A spraying drone keeps its electronics in a closed bay, and hollow arm tubes open into that bay. This part stops spray mist that comes along a tube.

- Tube: 32 mm bore, open end in the bay.
- Three leads pass through, side by side on a line 5 mm off the tube's axis: two of 4 mm at 4.5 mm to either side, and one of 2.5 mm between them.
- The leads already carry plugs at both ends when they are laid.
- A locating dowel stands 2 mm into the bore, from 8.5 mm behind the tube's end.
- No load but vibration; damp air with crop chemicals.
- 400 a year.

The seal must press on the tube and on three leads at once, and come out again for repairs. Closed-cell foam does both without glue. A disc of 34.5 mm goes into the 32 mm bore, so the tube squeezes its diameter by 2.5 mm and closes it on the leads.

The holes match the leads at 4, 2.5 and 4 mm, with 1.25 mm of foam between them. Plugs won't pass such holes, so a knife cut from the rim lets the leads in sideways, and the squeeze shuts the cut again.

At 5 mm thick the disc sits wholly in the tube's end and stays 3.5 mm short of the dowel. A laser cuts the outline from sheet without a die, and the holes are pierced in a jig.

The model, in FreeCAD:

```python
"""Tube seal."""

import FreeCAD as App
import Part
from FreeCAD import Vector

LEAD_PITCH, LEAD_LANES, ARM_LEADS = 4.5, {"hanging": -5, "upper": 1, "lower": -6}, ((1, 4), (-1, 4), (0, 2.5))
SEAL_D, SEAL_T = 34.5, 5  # the foam plug in an arm's root, which the tube squeezes to 32


def tube_seal(*kinds):
    """Closed-cell foam in the root of an arm, drawn free. A knife cut from the rim lets the leads in."""
    seal = Part.makeCylinder(SEAL_D / 2, SEAL_T)
    for side, d in ARM_LEADS:
        for kind in kinds:
            seal = seal.cut(Part.makeCylinder(d / 2, SEAL_T, Vector(side * LEAD_PITCH, LEAD_LANES[kind], 0)))
    return seal


result = tube_seal("hanging")
Part.show(result)
```
